Halfway along a servo motor's rotor, eight steel rods of 5.52 mm on a 56 mm circle would bow outward under the pull of the poles they carry, and this part holds them, with up to 520 N at each rod at 3000 rpm. It lies between two sets of laminated poles of alternating polarity, round a 25 mm shaft and inside a 76.2 mm stator bore. Eight magnets, 18.5 mm wide and 8 mm thick, pass through it midway between the rods, their inner edges 16.2 mm from the axis. Every millimetre of its thickness is lost to the poles. Yearly need: 20,000.

Touching poles of both polarities, the disc has to be non-magnetic, and 304 sheet can be stamped complete: rod holes and bore first, then the magnet slots, then the outline. Tumbling takes off the burrs.

It is 2 mm thick. Between two magnet slots a spoke at least 4.7 mm wide ties each rod hole to the inner ring. The weakest place is that ring behind each slot, 3.5 × 2 mm. If it took all the load, it would pull with 520 / (2 × sin 22.5°) = 680 N, or 97 MPa before bending, against a yield of about 205 MPa. A rim at least 2.2 mm wide outside the slots helps.

The slots have 0.1 mm of play on every side, so the brittle magnets slide through without carrying load. The rod holes are 5.6 mm and the bore is 25.2 mm, so the disc threads on by hand. Its 74.4 mm outside leaves 0.9 mm to the stator.

The model, in CadQuery:

```python
"""Middle disc."""

import cadquery as cq

SHEET_HOLE = 5.6
POLES = 8
MAGNET_T = 8
MAGNET_W = 18.5
MAGNET_R = 16.2
MAGNET_PLAY = 0.1
BARREL_D = 25
ROD_CIRCLE = 56
DISC_D, DISC_T, DISC_BORE = 74.4, 2, BARREL_D + 0.2

magnet = (
    cq.Workplane("XY")
    .box(MAGNET_W + 2 * MAGNET_PLAY, MAGNET_T + 2 * MAGNET_PLAY, DISC_T, centered=(True, True, False))
    .edges("|Z")
    .fillet(0.5)
    .val()
)
magnets = (
    cq.Workplane("XY")
    .polarArray(MAGNET_R + MAGNET_W / 2, 180 / POLES, 360, POLES)
    .eachpoint(lambda loc: magnet.moved(loc))
)
rod_holes = (
    cq.Workplane("XY")
    .polarArray(ROD_CIRCLE / 2, 0, 360, POLES)
    .circle(SHEET_HOLE / 2)
    .extrude(DISC_T)
)

disc = (
    cq.Workplane("XY")
    .circle(DISC_D / 2)
    .circle(DISC_BORE / 2)
    .extrude(DISC_T)
    .cut(rod_holes)
    .cut(magnets)
)

result = disc
```
